The neck of a greeter robot needs a cover in two halves; this is the rear one. It turns with the neck and must keep fingers and crumbs out while the head nods through 30°. Datum: where the upright neck axis meets the level tilt axis.

- Neck shaft: 23.5 mm across, free to be gripped from z = −72 to −51.
- Body: a 54 mm hole in its top, at about z = −61, in which the cover turns.
- Head: an opening in its underside, round about the tilt axis, 35 mm in radius and 84 mm wide.
- Inside: the tilting arms and their screws, 71.3 mm across; below them the foot of the fork that carries them, 40 mm wide and 22 mm deep, from z = −41 to −29.5.
- Front half: takes two 2.9 mm thread-forming screws at x = ±17, z = −56, driven from behind.

The only loads are a costume's drawstring and wiping. 60 a year, visible, in the body's gloss colour.

A gap that stays narrow while the head nods needs a surface that is round about the tilt axis. The top is therefore half of a barrel, 34 mm in radius and 82 mm wide, which keeps 1 mm from the head's opening at every angle. It is cut off 5 mm above the axis, inside the head.

Below, it runs into a 52 mm tube, 1 mm clear of the body's hole, and ends at z = −69 inside the body. With 2.5 mm walls the barrel is 77 mm wide inside, so the 71.3 mm arms pass. The tube is 47 mm inside and the fork's foot 45.7 mm over its corners, which leaves 0.7 mm at each.

A saddle 9.5 mm high grips the shaft. The half stops 0.4 mm short of the middle, so the two screws clamp the shaft before the halves touch. Their heads sink into 6.4 mm wells.

A mould would not pay at 60 a year, so the part is sintered in PA12. It is painted, with the saddle masked to keep its fit.

CAD program (CadQuery, mm):

```python
"""Collar rear. z = 0 is the robot's underside, so the brief's datum lies at z = 439; +y points to the back."""

import cadquery as cq

SIDES = (-1, 1)
FAR = 400
M3_CLEAR = 3.4
WELL = 7
WALL = 2.5
SHAFT_NECK = 23.5
TILT_Z = 439
NECK_D, NECK_LOW = 52, 370
BARREL_R, BARREL_W, BARREL_EDGE, BARREL_TOP = 34, 82, 13, 5  # the collar's round top, mostly
COLLAR_SCREW_X, COLLAR_SCREW_Z, COLLAR_RIB, COLLAR_SLIT = 17, 383, 9.5, 0.8


def barrel(grow=0.0):
    """The collar's round top, about the tilt axis."""
    return (
        cq.Workplane("YZ", origin=(-BARREL_W / 2 - grow, 0, TILT_Z))
        .circle(BARREL_R + grow)
        .extrude(BARREL_W + 2 * grow)
        .edges("%CIRCLE")
        .fillet(BARREL_EDGE + grow)
    )


def neck(inset=0.0):
    return (
        cq.Workplane("XY", origin=(0, 0, NECK_LOW))
        .circle(NECK_D / 2 - inset)
        .extrude(TILT_Z - NECK_LOW)
    )


def collar():
    # the saddle that grips the shaft
    saddle = (
        cq.Workplane("XY", origin=(0, 0, COLLAR_SCREW_Z - COLLAR_RIB / 2))
        .circle(NECK_D / 2 - 1)
        .circle(SHAFT_NECK / 2)
        .extrude(COLLAR_RIB)
    )
    return (
        barrel()
        .union(neck())
        .cut(barrel(-WALL))
        .cut(neck(WALL))
        .union(saddle)
    )


rear = cq.Workplane("XY", origin=(0, COLLAR_SLIT / 2, TILT_Z + BARREL_TOP - FAR)).box(
    FAR, FAR, FAR, centered=(True, False, False)
)

screws = cq.Workplane("XZ", origin=(0, WALL, COLLAR_SCREW_Z)).pushPoints(
    [(s * COLLAR_SCREW_X, 0) for s in SIDES]
)
wells = screws.circle(WELL / 2 - 0.3).extrude(-NECK_D)
holes = screws.circle(M3_CLEAR / 2).extrude(2 * WALL, combine=False)

result = collar().intersect(rear).cut(wells).cut(holes)
```
